The ionizer body feeds warm nitrogen past two high-voltage needles into a rinse bowl, so that dried wafers leave without charge.

Datum: the gasket face, z outward, y along the bowl.

- The body is screwed to an earthed steel pad, 32 x 110 mm, with four M4 screws at x ±11, y ±45. Between them lies a gasket, 1.7 mm when squeezed.
- The pad is 12 mm thick, with 15 mm bores at y ±22 that open into the bowl.
- Each needle, 1.5 mm thick and at 5 kV, hangs from a G1/4 plug with a 7 mm thread. Its tip is 44 mm below the plug's seat and must stand 2 to 3 mm beyond the pad's inner face.
- Gas enters from the +y end through a G1/4 connector: 25 l/min, 70 °C. A 1 mm orifice upstream meters it from the 2.4 bar supply, and leaves under 0.01 bar in the body.

Water spray reaches the bowl side. Make 120 a year.

At 5 kV the needles' shanks must not see the earthed pad, so the body itself has to line the pad's bores. Two spigots, 14.6 mm across, reach 13.7 mm down to the pad's inner face. Around a 7 mm bore they leave 3.8 mm of plastic.

The tip's position fixes the height: 44 less 13.7 and 2.3 gives 28 mm from gasket to plug seat, and the needle stands 2.3 mm proud. There its point does see the pad's edge, across 7.8 mm; between points in dry air 5 kV jumps about 4 mm. Water on the spigot's end would shorten that gap, so the voltage must stay off until the gas has blown the spigots dry.

PVDF insulates, stays clean in deionized water and holds its shape at 70 °C. At 120 a year it is milled from plate with the spigots left standing, which avoids loose liners and their joints.

A 10 mm gallery, drilled from the inlet, passes both needle bores and ends 8 mm beyond the far one's centre. The gas leaves round the needles, through 37 mm² each, and sweeps them. The body is 32 x 110 mm, like the pad, so the whole gasket is pressed.

The part in OpenSCAD (millimetres):

```openscad
// Ionizer body. Inlet and emitter seats G1/4.

$fn = 96;

CLEAR_4 = 4.5;
G_1_4 = 13.16;
PAD_B = 32;
PAD_T = 12;
GASKET_SET = 1.7;
IONIZER_L = 110;
MANIFOLD_H = 28;
GALLERY_Z = 15;
GALLERY_D = 10;
NEEDLE_BORE = 7;
PAD_BORE = 15;
EMITTER_Y = [-22, 22];
IONIZER_SCREWS = [for (x = [-11, 11], y = [-45, 45]) [x, y]];
PORT_DEPTH = 12;
IONIZER_GALLERY_L = IONIZER_L / 2 - EMITTER_Y[0] + 8;
LINER_D = PAD_BORE - 0.4;
LINER_L = GASKET_SET + PAD_T;
eps = 0.01;

// A hole that goes in against the z axis; a through hole also opens the far face.
module drill(d, depth, through = false) {
    bottom = depth + (through ? eps : 0);
    translate([0, 0, -bottom])
        cylinder(d = d, h = bottom + eps);
}

// Places the z axis along +y, at the inlet.
module inlet() {
    translate([0, IONIZER_L / 2, GALLERY_Z])
        rotate([-90, 0, 0])
            children();
}

difference() {
    union() {
        translate([-PAD_B / 2, -IONIZER_L / 2, 0])
            cube([PAD_B, IONIZER_L, MANIFOLD_H]);
        for (y = EMITTER_Y)
            translate([0, y, -LINER_L])
                cylinder(d = LINER_D, h = LINER_L + eps);
    }

    inlet() {
        drill(GALLERY_D, IONIZER_GALLERY_L);
        drill(G_1_4, PORT_DEPTH);
    }

    for (y = EMITTER_Y)
        translate([0, y, MANIFOLD_H]) {
            drill(G_1_4, PORT_DEPTH);
            drill(NEEDLE_BORE, MANIFOLD_H + LINER_L, through = true);
        }

    for (p = IONIZER_SCREWS)
        translate([p[0], p[1], MANIFOLD_H])
            drill(CLEAR_4, MANIFOLD_H, through = true);
}
```
